Please design the housing for a drive board that rides on a drone's tube frame, outdoors in showers and from -20 to 45 °C.

The board is 120 × 80 × 1.6 mm, with 3.2 mm holes at 110 × 70 mm. It stands upright, long side level. Six of its plugs sit along the lower edge and three small ones near its short sides; they need up to 20 mm in front of the board, and 8 mm behind it must stay clear.

Seven cables come up from below through M12 glands, whose hexagons are 15 mm across flats.

The housing hangs on a level tube 25 mm across that runs behind it, 3 mm above the board's centre. Along the tube 200 mm are free, and one end is open during assembly. A flat lid will be cut to suit and must come off for service. Allow 15 N in any direction for a hard landing. One per machine, twelve a year.

Posts, cable holes, seal seat and tube mounts all belong to one shell. At twelve a year, PA12 printed from powder and painted gives them without a mould.

The box is 164 × 154 × 34 mm with 1.6 mm walls. Four posts hold the board 9 mm off the back wall. It sits 20 mm above the box's centre, which leaves 55 mm below it for gland nuts and cable bends. The seven 12.3 mm holes are in the floor, where rain doesn't run in, at 20 mm pitch so that the 15 mm hexagons clear each other.

The open front has a ledge 2 mm below the rim. A 3 mm foam gasket lies there, and the lid squeezes it by a third. The lid's four screw bosses stand outside the gasket's line, so their holes can't leak inward.

A closed box can neither breathe nor drain. A shower that cools it from 45 to 20 °C shrinks its air by 8%, which draws damp in past gasket and glands, and the water then stays with the board. So the floor has a 5 mm hole midway between two glands. Its centre is 6 mm in front of the back's outer face, where it clears the gland nuts by 4 mm.

Two sleeves, 110 mm apart on centres, slide on the tube. One has a cross hole for a pin, which fixes place and angle while the adhesive cures.

CAD program (FreeCAD, mm):

```python
"""Control box."""

import FreeCAD as App
import Part
from FreeCAD import Vector

X, Y, Z = Vector(1, 0, 0), Vector(0, 1, 0), Vector(0, 0, 1)
SIDES = (1, -1)
CORNERS = [(1, -1), (1, 1), (-1, 1), (-1, -1)]
PILOT = {2.2: 1.7, 2.9: 2.3}  # for tapping screws in nylon
BOND = 0.3
LEAD_IN = 0.5
MID_Z = 525
TUBE_D = 25
SLEEVE_D = 31
PIN_D = 3
BOX_Z = 502
BOX_W = 164
BOX_H = 154
BOX_DEPTH = 34
BOX_WALL = 1.6
BOX_BACK, BOX_SLEEVE_X, BOX_SLEEVE_L, BOX_SCREWS = 15, 55, 20, [(i * 76, k * 71) for i, k in CORNERS]
BOX_PORTS, BOX_PORT_Z, BOX_BOARD_UP, BOX_LEDGE = range(-60, 61, 20), 18, 20, 6  # glands in its floor, board, seat of the gasket
GLAND_HOLE = 12.3
BOX_DRAIN_AT, BOX_DRAIN_D = (10, 6), 5  # midway between two glands, and behind their nuts
FOAM_ROOM = 2
DRIVE_HOLES = (55, 35)
BOARD_POST_H = 8


def boss(start, way, d, length):
    return Part.makeCylinder(d / 2, length, start, way)


def countersink(start, way, d, mouth):
    """A 90 degree cone that leads from the mouth into a hole of diameter d."""
    return Part.makeCone(mouth / 2, d / 2, (mouth - d) / 2, start, way)


def fitted_bore(start, way, d, length):
    """A bore for a fit, with a lead-in at both ends."""
    cuts = [boss(start, way, d, length)]
    for mouth, inward in [(start, way), (start + way * length, way * -1)]:
        cuts.append(countersink(mouth, inward, d, d + 2 * LEAD_IN))
    return cuts


def prism(points, radius, z0, z1):
    """An upright prism through corners (u, v), with its upright edges rounded."""
    corners = [Vector(u, v, z0) for u, v in points]
    solid = Part.Face(Part.makePolygon(corners + corners[:1])).extrude(Z * (z1 - z0))
    upright = [e for e in solid.Edges if abs(e.Vertexes[0].Z - e.Vertexes[-1].Z) > 1e-6]
    return solid.makeFillet(radius, upright)


def mirrored(half):
    """The corners of a symmetric outline, from those of its right half."""
    return half + [(-u, v) for u, v in reversed(half)]


def slab(width, length, radius, z0, z1):
    return prism([(i * width / 2, k * length / 2) for i, k in CORNERS], radius, z0, z1)


def sleeve_bore(way, length, pin, start):
    """The bore of a fitting that slides along a tube of the frame, with its lead-ins and the hole for its pin."""
    cuts = fitted_bore(start - way * (length / 2), way, TUBE_D + BOND, length)
    if pin:
        cuts.append(boss(start - pin * SLEEVE_D, pin, PIN_D + 0.1, 2 * SLEEVE_D))
    return cuts


DRIVE_SCREWS = [(i * DRIVE_HOLES[0], k * DRIVE_HOLES[1]) for i, k in CORNERS]


def box_octagon(inset, z0, z1):
    """Runs along the box's walls, and passes inside of the lid's screws."""
    x, y, corner = BOX_W / 2 - BOX_WALL - inset, BOX_H / 2 - BOX_WALL - inset, 16 - 0.6 * inset
    return prism(mirrored([(x - corner, -y), (x, corner - y), (x, y - corner), (x - corner, y)]), 3, z0, z1)


def make_control_box():
    """Open toward +Z, with two sleeves behind it for the tube. +Y is up; the origin is the middle of the back's outer face, 20 below the board's centre."""
    ledge = BOX_DEPTH - FOAM_ROOM
    part = slab(BOX_W, BOX_H, 6, 0, BOX_DEPTH)

    sleeves, cuts = [], []
    for s in SIDES:
        middle = Vector(s * BOX_SLEEVE_X, MID_Z - BOX_Z, -BOX_BACK)
        sleeves.append(boss(middle - X * (BOX_SLEEVE_L / 2), X, SLEEVE_D + 2, BOX_SLEEVE_L))
        cuts += sleeve_bore(X, BOX_SLEEVE_L, Y if s < 0 else None, middle)
    part = part.multiFuse(sleeves)

    for z0, z1 in ((BOX_WALL, ledge - BOX_WALL), (ledge, BOX_DEPTH)):
        cuts.append(slab(BOX_W - 2 * BOX_WALL, BOX_H - 2 * BOX_WALL, 6 - BOX_WALL, z0, z1))
    cuts.append(box_octagon(BOX_LEDGE, ledge - BOX_WALL, ledge))
    for cut in cuts:
        part = part.cut(cut)
    part = part.removeSplitter()

    posts, holes = [], []
    for u, v in BOX_SCREWS:
        posts.append(boss(Vector(u, v, BOX_WALL), Z, 10, BOX_DEPTH - BOX_WALL))
        holes.append(boss(Vector(u, v, BOX_DEPTH), Z * -1, PILOT[2.9], 10))
    for u, v in DRIVE_SCREWS:
        start, height = Vector(u, v + BOX_BOARD_UP, BOX_WALL), BOARD_POST_H + 1
        posts.append(boss(start, Z, 2.5 * 2.9, height))
        holes.append(boss(start + Z * height, Z * -1, PILOT[2.9], min(height, 10)))
    for u in BOX_PORTS:
        holes.append(boss(Vector(u, -BOX_H / 2, BOX_PORT_Z), Y, GLAND_HOLE, 4))
    holes.append(boss(Vector(BOX_DRAIN_AT[0], -BOX_H / 2, BOX_DRAIN_AT[1]), Y, BOX_DRAIN_D, 4))  # drain and vent

    part = part.multiFuse(posts).removeSplitter()
    for hole in holes:
        part = part.cut(hole)
    return part.removeSplitter()


result = make_control_box()
Part.show(result)
```
